- Side wall of a robot's box-section forearm. Two make a beam, 92 mm apart inside; 400 a year.
- Datum: elbow axis; x toward the tail, y up, in mm.
- Turned bosses must be located for welding: 125 across at the elbow (0, 0) and 110 at the wrist (-1,420, 0), each through both walls, and a ring 90 across in each wall at the tail (367, -45).
- Top strip, 6 mm thick, between the walls: outer face through (340, 48), (0, 86) and (-1,420, 62).
- Bottom strip, likewise: outer face from (-1,420, -62) to (200, -74).
- Load: up to 7,840 Nm of bending at the elbow when the drive peaks, held by a rod at the tail. Swings add side loads.
- Bearing seats are bored after welding.

Two flat walls with all three pivots in one outline suit laser cutting: the holes come from the same program as the edge, and so hold the bosses in place for welding. Each is 0.4 mm larger than its boss.

I use S355, 6 mm thick. The worst section runs through the elbow's hole. Walls and strips together have a second moment of about 8.3 million mm⁴ there, without the boss, so the peak gives 7,840,000 x 86 / 8,300,000 = 81 MPa, under a quarter of yield.

The edges follow the two strips, so the corner seams run straight. The wall is 158 mm deep at the elbow, where the moment peaks, and 124 mm at the wrist. It ends in a radius of 62 mm round the wrist and 66 mm round the tail, which leaves 7 mm and 21 mm of plate round those holes.

The plate has no handed feature, so one part serves both sides.

The part in build123d (millimetres):

```python
"""Forearm side."""

import math
from build123d import *

STANDING = (Align.CENTER, Align.CENTER, Align.MIN)


def polar(radius, angle, about=(0, 0)):
    return about[0] + radius * math.cos(math.radians(angle)), about[1] + radius * math.sin(math.radians(angle))


def level(points, z):
    return [(x, y, z) for x, y in points]


CRANK = 370
FOREARM = 1420
TAIL_BEND = 7
BEAM_T = 6
NOSE_R = 62
TAIL_R = 66
TAIL = polar(CRANK, -TAIL_BEND)
BACK_PATH = [(340, 48), (0, 86), (-FOREARM, NOSE_R)]
BELLY_PATH = [(-FOREARM, -NOSE_R), (200, -74)]
ELBOW_BOSS_D, WRIST_BOSS_D, TAIL_RING_SPIGOT, WELD_GAP = 125, 110, 90, 0.4


def outline(points):
    """The face inside a polygon whose corners may carry a radius."""
    area = sum(p[0] * q[1] - q[0] * p[1] for p, q in zip(points, points[1:] + points[:1]))
    face = Face(Wire.make_polygon([p[:2] for p in points[:: 1 if area > 0 else -1]]))
    for x, y, *radius in points:
        if radius:
            face = face.fillet_2d(radius[0], [face.vertices().sort_by_distance((x, y, 0))[0]])
    return face


def barrel(d, z0, z1, at=((0, 0),), mode=Mode.ADD):
    """Upright cylinders from z0 to z1."""
    with Locations(*level(at, min(z0, z1))):
        Cylinder(d / 2, abs(z1 - z0), align=STANDING, mode=mode)


def bore(d, z0, z1, at=((0, 0),)):
    barrel(d, z0, z1, at, Mode.SUBTRACT)


with BuildPart() as part:
    with BuildSketch():
        add(outline([BACK_PATH[0], (*BACK_PATH[1], 2 * BEAM_T), BACK_PATH[2], *BELLY_PATH, (270, -75, 60), polar(TAIL_R, 235, TAIL), polar(TAIL_R, 20, TAIL), (385, 43, 30)]))
        with Locations(TAIL):
            Circle(TAIL_R)
        with Locations((-FOREARM, 0)):
            Circle(NOSE_R)
    extrude(amount=BEAM_T)
    for d, at in ((ELBOW_BOSS_D, (0, 0)), (WRIST_BOSS_D, (-FOREARM, 0)), (TAIL_RING_SPIGOT, TAIL)):
        bore(d + WELD_GAP, 0, BEAM_T, [at])

result = part.part
```
